This part holds one end of a filament spool's axle, and two of them face each other. Datum: the top of a wooden block 18 mm wide, midway between two 6 mm dowels that stand 30 mm apart and 10.5 mm proud.

The axle is a fixed M8 rod, 143 mm above the datum, running across the line of the dowels. On it, a thin nut's outer face lies 23.5 mm inward of the dowels' plane. The rod ends 5 mm inward of that plane, and a 1.6 mm washer, 16 mm across, and a 6.8 mm nut must still fit on it outside your part. The spool is 200 mm in diameter and its side is 30.5 mm inward. Its weight puts 6 N on each axle end; a visitor may push 13 N along the axle. Two a year, used indoors.

The dowels and the axle lie in different planes, so the stem has to lean inward by 19 mm on its way up. Nylon powder printing makes that curved form without support, and one symmetrical shape serves both sides.

At its base the foot is 52 mm long and 12 mm thick. Its two 6.2 mm holes, 11.5 mm deep, take the dowels with room for glue. Above it the form narrows to a stem. If one upright takes the whole 13 N, the stem sees 13 N x 75 mm at its rounded 20 x 10 mm section, about 4 MPa, which PA12 bears easily.

The eye is 17 mm in diameter, to seat the 16 mm washer, and 9 mm wide, which fills the space between the nuts. Its bore is 8.5 mm. The stem runs on 41 mm above the axle.

The part in CadQuery (millimetres):

```python
"""Upright. A flared foot and a slim stem that leans in to the spool."""

import math
import cadquery as cq

CLEAR_M8 = 8.5
GLUE = 0.1
LEAD_IN = 0.4
SPOOL_X = -54
SPOOL_Z = 298
BLOCK_H = 21
BLOCK_Z = 113
FOOT_Z = BLOCK_Z + 2 * BLOCK_H
DOWEL_L = 60
DOWEL_PITCH = 30
DOWEL_SUNK = 7.5
DOWEL_HOLE = 6.1
DOWEL_X = [SPOOL_X + side * DOWEL_PITCH / 2 for side in (-1, 1)]
UPRIGHT = [(0, 26, 6, 4, 0), (22, 29, 7, 3.5, 1), (31, 24, 7, 3, 2), (41, 16, 6, 3, 4), (52, 11, 5.5, 3, 7), (68, 10, 5, 3, 11),
           (105, 11, 4.5, 3, 17), (135, 13, 4, 3.5, 19), (166, 14, 4, 3.5, 19), (177, 11, 3.5, 3, 19), (184, 4, 2, 2.5, 19)]
EYE_D, EYE_W, EYE_LEAN = 17, 9, UPRIGHT[-1][4]


def bore(body, plane, points, d, depth=None, lead=0.0):
    """Holes at points, going in against the plane's normal, with a lead-in chamfer."""
    return body.copyWorkplane(plane).pushPoints(points).cskHole(d, d + 2 * lead, 90, depth)


def between(rows, z):
    """The row at height z, on curves that pass through the rows without overshoot."""
    rates = [[(v - u) / (b[0] - a[0]) for u, v in zip(a, b)] for a, b in zip(rows, rows[1:])]
    slopes = [rates[0], *([2 * p * q / (p + q) if p * q > 0 else 0 for p, q in zip(a, b)] for a, b in zip(rates, rates[1:])), rates[-1]]
    k = max(0, min(sum(row[0] <= z for row in rows) - 1, len(rows) - 2))
    step = rows[k + 1][0] - rows[k][0]
    t = (z - rows[k][0]) / step
    return [(1 + 2 * t) * (1 - t) ** 2 * a + t * (1 - t) ** 2 * step * p + t * t * (3 - 2 * t) * b + t * t * (t - 1) * step * q
            for a, b, p, q in zip(rows[k], rows[k + 1], slopes[k], slopes[k + 1])]


def flowing(rows, z0, z1, count):
    """A smooth solid lofted through oval sections from z0 to z1."""
    sections = []
    for k in range(count):
        z, a, b, n, y = between(rows, z0 + (z1 - z0) * k / (count - 1))
        turns = [math.pi * (i + 7.5) / 10 for i in range(20)]
        reach = [(abs(math.cos(t)) ** n + abs(math.sin(t)) ** n) ** (-1 / n) for t in turns]
        points = [cq.Vector(a * r * math.cos(t), y + b * r * math.sin(t), z) for t, r in zip(turns, reach)]
        edge = cq.Edge.makeSpline(points, periodic=True, parameters=list(range(21)))
        sections.append(cq.Wire.assembleEdges([edge]))
    return cq.Solid.makeLoft(sections)


eye = cq.Workplane("XZ", origin=(0, EYE_LEAN - EYE_W / 2, SPOOL_Z - FOOT_Z))
foot = cq.Workplane("XY").workplane(invert=True)

upright = cq.Workplane(obj=flowing(UPRIGHT, 0, UPRIGHT[-1][0], 32))
upright = upright.union(eye.circle(EYE_D / 2).extrude(-EYE_W))
upright = bore(upright, eye, [(0, 0)], CLEAR_M8, lead=LEAD_IN)
upright = bore(upright, foot, [(x - SPOOL_X, 0) for x in DOWEL_X], DOWEL_HOLE + GLUE,
               DOWEL_L - DOWEL_SUNK - 2 * BLOCK_H + 1, LEAD_IN)

result = upright
```
